Close the right end of the robot's housing and tie its parts together. Coordinates are (mm behind the front face, height). Build 40 a year.

- Covers' outline: (0, 190), (187, 250), (346, 250), (520, 203), (520, 68), (378, 46), (333, -18), (80, -17), (0, 22).
- Beam, M6: (68, 6), (88, 7), (152, 7), (259.5, 7).
- Screw bearing: 28 mm at (197, 43), centred in a block behind the plate, M5 at 29 mm either side; 650 N peak thrust.
- Corner posts, M5: (11, 44), (11, 141), (508.5, 109), (508.5, 150).
- Roof tubes, M5: (197, 238.5), (280, 238.5).
- Motor pillars, M5: 175 and 335 back, 155 and 215 high.
- Travel stop, M5: (122, 42), (122, 85).
- Stop button, 22.3 mm: (375, 175).
- Pendant socket, 28 mm: (297, 27), M4 on a 48 mm square.
- Cable clips, M5: (138, 188), (365.5, 120), and 411.5, 449.5, 487.5 back at 150.

Allow five spare M5 holes. Post and tube screws sit flush.

So many interfaces in one plane call for a flat laser-cut plate: 35 holes cost little more than ten, and at 40 a year there is no tool to pay for. Only the six countersinks are drilled afterwards, in a jig.

The screw's thrust sets the thickness. It acts 36 mm above the beam's screws: 650 N x 36 mm = 23 N m. Most of it goes to the two screws beside the bearing, 107.5 mm apart. Over that width, 4 mm sheet has 107.5 x 16 / 6 ≈ 287 mm³, so about 82 MPa, or some 87 at the holes. 5052-H32 yields at about 190 MPa, and carries that twice over. The same 4 mm also holds an M5 countersink, whose cone is 2.85 mm deep.

The outline follows the covers, so their ends are shielded, with small radii at the corners. The bearing hole is 28.3 mm, 0.3 mm wider than the bearing, so the block behind does the centring. Four of the clip holes are 5 mm for pressed studs; the fifth takes a screw.

The model, in CadQuery:

```python
"""Right end plate.

x = 0 is the front face, and places behind it have negative x; z is the height. The outside is at y = 4.
"""

import cadquery as cq

SIDES = (-1, 1)  # left end, right end
CLEAR = {3: 3.4, 4: 4.5, 5: 5.5, 6: 6.6, 8: 9, 10: 11}  # ISO 273 medium
SINK = 2.24  # ISO 10642 head, in diameters
PLATE_T = 4
PLATE_OUTLINE = [(0, 22, 3), (0, 190, 3), (-187, 250, 3), (-346, 250, 3), (-520, 203, 3), (-520, 68, 3), (-378, 46, 6), (-333, -20, 6), (-80, -20, 6)]
PORTS = [(-68, 6, 140), (-88, 7, 180), (-152, 7, 0), (-259.5, 7, 0)]
X_SCREW = (-197, 43)
CAP_SCREW = 29
X_BEARING = (12, 28, 8)
PILLARS = [(x, z) for x in (-175, -335) for z in (155, 215)]
STOP_X = -122
STOP_SCREWS = (42, 85)
SHEET_T = 1
POST_T = 20
FRONT_POST_Z = (22, 182)
REAR_POST_Z = (98, 196)
POST_SCREW_END = 22
FRONT_HANDLE_Z = 163
REAR_HANDLE_Z = 172
CROWN_Z = 249.5
REAR_X = -519.5
STRINGERS = (-197, -280)
STRINGER = 20
STRINGER_Z = CROWN_Z - SHEET_T - STRINGER / 2
SOCKET_AT, SOCKET_HOLES, SOCKET_D = (-297, 27), 48, 28
REAR_SOCKETS = (-481, -443, -405)
STOP_BUTTON_AT, STOP_HOLE = (-375, 175), 22.3
CLIPS = [(-1, -68, 62), (-1, -120, 123), (-1, -255, 123), (-1, -188, 215), (1, -138, 188)]  # side, x, z
CLIP_D = {"sensor": 8, "lead": 6, "loom": 16, "left loom": 10}
LEAD_CLIPS = [(-1, SOCKET_AT[0], 120), (1, -354, 120), *[(1, x + 5, 150) for x in REAR_SOCKETS]]  # side, and x and z of the lead: pendants, then the rear sockets
BLANKS = [(-33, 61), (-73, 48), (-74, 85), (-168, 92), (-200, 100)]  # screws that close the right end plate's spare holes


def about(size, middle=0):
    return (middle - size / 2, middle + size / 2)


def grid(u, v):
    return [(a, b) for a in about(u) for b in about(v)]


def clip_reach(kind):
    """From a clip's screw to its lead."""
    return CLIP_D[kind] / 2 + 8.5


FRONT_POST_X, REAR_POST_X = -SHEET_T - POST_T / 2, REAR_X + SHEET_T + POST_T / 2
FRONT_POST_SCREWS, REAR_POST_SCREWS = (FRONT_POST_Z[0] + POST_SCREW_END, FRONT_HANDLE_Z - POST_SCREW_END), (REAR_POST_Z[0] + POST_SCREW_END / 2, REAR_HANDLE_Z - POST_SCREW_END)
POST_SCREWS = [(FRONT_POST_X, z) for z in FRONT_POST_SCREWS] + [(REAR_POST_X, z) for z in REAR_POST_SCREWS]
CAP_SCREWS = [(X_SCREW[0] + s * CAP_SCREW, X_SCREW[1]) for s in SIDES]
SOCKET_SCREWS = [(SOCKET_AT[0] + a, SOCKET_AT[1] + b) for a, b in grid(SOCKET_HOLES, SOCKET_HOLES)]
LEAD_STUDS = [(s, x - clip_reach("lead"), z) for s, x, z in LEAD_CLIPS]
side = 1

# The sketch plane lies on the outside face and extrudes inward, toward -y.
plate = (
    cq.Workplane("XZ", origin=(0, PLATE_T, 0))
    .polyline([p[:2] for p in PLATE_OUTLINE])
    .close()
    .extrude(PLATE_T)
)
for x, z, radius in PLATE_OUTLINE:
    corner = cq.selectors.NearestToPointSelector((x, PLATE_T / 2, z))
    plate = plate.edges("|Y").edges(corner).fillet(radius)

screws = [
    *CAP_SCREWS,
    *[(STOP_X, z) for z in STOP_SCREWS],
    *[(x, z) for s, x, z in CLIPS if s == side],
    *PILLARS,
    *BLANKS,
]
for points, d in [
    ([p[:2] for p in PORTS], CLEAR[6]),
    ([X_SCREW], X_BEARING[1] + 0.3),
    (screws, CLEAR[5]),
    ([(x, z) for s, x, z in LEAD_STUDS if s == side], 5),
    ([SOCKET_AT], SOCKET_D + 0.5),
    (SOCKET_SCREWS, CLEAR[4]),
    ([STOP_BUTTON_AT], STOP_HOLE),
]:
    plate = (
        plate.copyWorkplane(cq.Workplane("XZ", origin=(0, PLATE_T, 0)))
        .pushPoints(points)
        .circle(d / 2)
        .cutBlind(PLATE_T)
    )

# Countersunk from the outside; this plane's coordinates are (z, x).
countersunk = [*POST_SCREWS, *[(x, STRINGER_Z) for x in STRINGERS]]
plate = (
    plate.copyWorkplane(cq.Workplane("ZX", origin=(0, PLATE_T, 0)))
    .pushPoints([(z, x) for x, z in countersunk])
    .cskHole(CLEAR[5], SINK * 5, 90)
)

result = plate
```
